- **Role:** the upright on the hinge side of a louvred door, four doors to a generator housing; 1,200 a year.
- **Opening:** 1,262 mm high. The door keeps 8 mm clear at top and bottom.
- **Hinge:** a continuous hinge, 1,240 mm long. Its moving leaf lies against the stile's side, from the wall's outer face to 33 mm behind it.
- **Louvres:** the ends of 17 folded steel strips meet the opposite side, 20 mm from the leaf. They lie between 10 and 40 mm behind the wall's face.
- **Weight:** the door weighs an estimated 26 kg, centred 0.5 m from the hinge: 26 × 9.81 × 0.5 = 128 N m.
- **Twist:** people pull the door open by a latch near its top or bottom, and gusts catch it.
- **Weather:** rain and sun.

Rectangular tube, 20 × 40 mm, fills the space between hinge and louvres exactly, so the stile is only sawn to length. At 1,246 mm it leaves the 8 mm gaps.

The 40 mm sides point into the housing. One backs the hinge leaf over its full 33 mm, the other takes the louvres' ends to their full depth. Both are welded on, which passes the door's 128 N m into the hinge over its whole height.

A door of loose slats has little stiffness of its own when somebody pulls at one corner, so the stile should resist twisting. A closed tube with 1.5 mm walls is about 200 times as stiff in twist as the same section slit open, which is why I do not fold it as a channel.

The material is S235, which welds readily to the louvres and the leaf. The stile is powder coated with its door.

CAD program (FreeCAD, mm):

```python
"""Hinge stile."""

import FreeCAD as App
import Part
from FreeCAD import Vector

SKID_TOP = 800
WALL_TOP = 2062
WALL_H = WALL_TOP - SKID_TOP
WALL_DEEP = 40
DOOR_GAP = 8  # above and below
DOOR_H = WALL_H - 2 * DOOR_GAP
STILE_W = 20
STILE_WALL = 1.5


def pad(start, end, size, place, radius):
    """A rounded rectangle about its middle, extruded."""
    corner = Vector(place[0] - size[0] / 2, place[1] - size[1] / 2, start)
    box = Part.makeBox(size[0], size[1], end - start, corner)
    uprights = [e for e in box.Edges if abs(e.Vertexes[0].Z - e.Vertexes[1].Z) > 1e-6]
    return box.makeFillet(radius, uprights)


def box_tube(start, end, size, wall):
    """A hollow section that stands on the middle of one side."""
    middle = (0, size[1] / 2)
    outer = pad(start, end, size, middle, 1.5 * wall)
    inner = pad(start, end, (size[0] - 2 * wall, size[1] - 2 * wall), middle, 0.5 * wall)
    return outer.cut(inner)


stile = box_tube(0, DOOR_H, (STILE_W, WALL_DEEP), STILE_WALL)

result = stile
Part.show(result)
```
